Fixtures are bolted to a press table through two M10 threaded holes, and live electrics lie underneath. We need something under each hole that catches chips and still lets the bolt's end come through.

The table is mild steel, 9.53 mm thick, and is powder coated after welding. Bolts may enter up to 20 mm from its top. Around each hole's axis a circle 30 mm across is free, and 17 mm of height is free below the table. The part must never shake loose or be left off after service. It carries no load beyond a bolt that is run in too far by hand. Two per press, 600 a year.

A part that can't be left off is best welded on, so I choose S235, like the table, and let it be coated with the frame.

It is a blind cup, sawn from 19.05 mm bright bar, faced, drilled and finished flat with an 11 mm end mill. The drill's point must stop within the bore's depth: drilled to full width all the way down, it would reach 3.3 mm further and break through the 2 mm floor. The bore is 11 mm, which clears the M10 bolt by 0.5 mm all round. It is 11 mm deep; with the table's 9.53 mm that takes a bolt entering 20.5 mm.

The wall is 4 mm, enough for a 4 mm fillet weld around the outside. With that weld the cup is 27 mm across, inside the 30 mm circle. The floor is 2 mm, so the whole cup is 13 mm high. The lower outside edge is chamfered 0.5 mm, since wires and hands pass there.

CAD program (OpenSCAD, mm):

```openscad
// Chip cup. Welded under a fixture hole, it takes the bolt's end and keeps chips out of the electrics

$fn = 96;

eps = 0.01;
edge = 0.5;  // usual chamfer
chip_cup_d = 19.05;
chip_cup_l = 13;
chip_cup_bore = 11;
chip_cup_depth = 11;

module chip_cup() {
    difference() {
        // body, chamfered around the bottom
        rotate_extrude()
            polygon([
                [0, -chip_cup_l],
                [chip_cup_d / 2 - edge, -chip_cup_l],
                [chip_cup_d / 2, -chip_cup_l + edge],
                [chip_cup_d / 2, 0],
                [0, 0]
            ]);

        // blind bore, open at the top
        translate([0, 0, -chip_cup_depth])
            cylinder(d = chip_cup_bore, h = chip_cup_depth + eps);
    }
}

chip_cup();
```
